Where a caster swings out through a robot's end wall, grit and fingers could pass between the caster and the slot that a laser scanner looks through. We need a guard that shuts this way; 800 a year.

Take the swivel axis as datum. The caster sweeps a radius of 89 mm. It turns in a round opening of 188 mm in the steel floor plate, whose top is 46 mm above the ground. The steel end wall is 4 mm thick, with faces 72 and 76 mm from the axis. Its arch for the caster is 126 mm wide and 98 mm high above the ground, with upper corners of 15 mm radius. The scanner slot spans 54 to 88 mm above the ground, beyond the wall. The edge of the scanner's view passes 96.4 mm from the axis, 72 mm above the ground, and must stay free. There is no load but thrown grit and a knock from a shoe.

The guard's wall only has to follow the caster's sweep, so a rolled strip does for it: 2 mm S235, laser cut, rolled and welded to the floor plate. A flat or folded guard would have to stand further out to clear the same circle. There is little room for that: the strip's outside, at 96 mm, clears the scanner's view by only 0.4 mm.

The inside radius is 94 mm, level with the edge of the opening, which leaves 5 mm to the caster. The arc spans 80 degrees. Its ends then lie 72 to 73.5 mm from the axis, within the thickness of the end wall, and just over 1 mm from the sides of the arch, or 0.4 mm at the strip's top, where the arch's corners close in. A shorter arc would widen that gap.

The strip is 42 mm high, so it ends at 88 mm, level with the top of the slot. Above it the arch rises another 10 mm, out of line with the slot. But the strip's middle stands 18 mm beyond the wall, so with the strip alone the way over its top would be √(18² + 10²) = 21 mm wide, and a finger from the slot could reach the caster there. A lid and an upright plate shut this way, both flat, of 2 mm S235, laser cut and welded on the strip's top. The plate stands against the wall's outer face, from 88 to 98 mm above the ground, and shuts the arch. The lid fills the bow from the plate to a radius of 96 mm.

The plate is 130 mm wide, and the arch 124.3 mm at the plate's foot, so the plate laps the wall by at least 2.9 mm on each side. If it were only as wide as the strip is at the wall's outer face, 2 × √(96² − 76²) = 117 mm, the arch's rounded corners would stay open by up to 3.5 mm. At the height of lid and plate the caster reaches less than 74 mm from the axis, so it clears both: the plate starts at 76 mm, and the lid at 78 mm. Both lie above the slot, out of the scanner's view. The plate is wider than the arch, so the end wall can't slide in over it: the guard is set in from outside, until the plate meets the wall, and welded after the wall.

CAD program (build123d, mm):

```python
"""Caster guard. It stands on the well's edge, and keeps grit and fingers from passing between caster and scanner slot; the origin is on the swivel axis, level with the top of the floor plate."""

from build123d import *

SLOT_TOP = 88
SKIN_T = 2
BELLY_Z = 40
BELLY_T = 6
FLOOR_Z = BELLY_Z + BELLY_T
WELL_D = 188
GUARD_ARC = 80
WALL_FACE = 76  # the end wall's outer face, from the swivel axis
ARCH_TOP, PLATE_W = 98, 130  # the upright plate laps the wall on both sides of the arch


def outline(corners):
    """A polygon of (x, y) corners; (x, y, radius) is a rounded one."""
    if sum(a[0] * b[1] - a[1] * b[0] for a, b in zip(corners, corners[1:] + corners[:1])) < 0:
        corners = corners[::-1]
    with BuildSketch() as shape:
        Polygon(*[c[:2] for c in corners], align=None)
        for x, y, *radius in corners:
            if radius:
                fillet(shape.vertices().sort_by_distance((x, y, 0))[0], radius[0])
    return shape.sketch


def span(x0, x1, y0, y1, *radius):
    """A rectangle between two x and two y."""
    return outline([(x, y, *radius) for x, y in ((x0, y0), (x1, y0), (x1, y1), (x0, y1))])


with BuildSketch() as lid:
    Circle(WELL_D / 2 + SKIN_T)
    add(span(-WELL_D, WALL_FACE, -WELL_D, WELL_D), mode=Mode.SUBTRACT)  # the first 2 mm merge with the plate; the lid is cut without them

on_strip = Pos(0, 0, SLOT_TOP - FLOOR_Z) * Rot(0, 0, GUARD_ARC / 2)  # x points outward, through the strip's middle

with BuildPart() as guard:
    revolve(Plane.XZ * span(WELL_D / 2, WELL_D / 2 + SKIN_T, 0, SLOT_TOP - FLOOR_Z), revolution_arc=GUARD_ARC)
    extrude(on_strip * lid.sketch, SKIN_T)
    extrude(on_strip * span(WALL_FACE, WALL_FACE + SKIN_T, -PLATE_W / 2, PLATE_W / 2), ARCH_TOP - SLOT_TOP)

result = guard.part
```
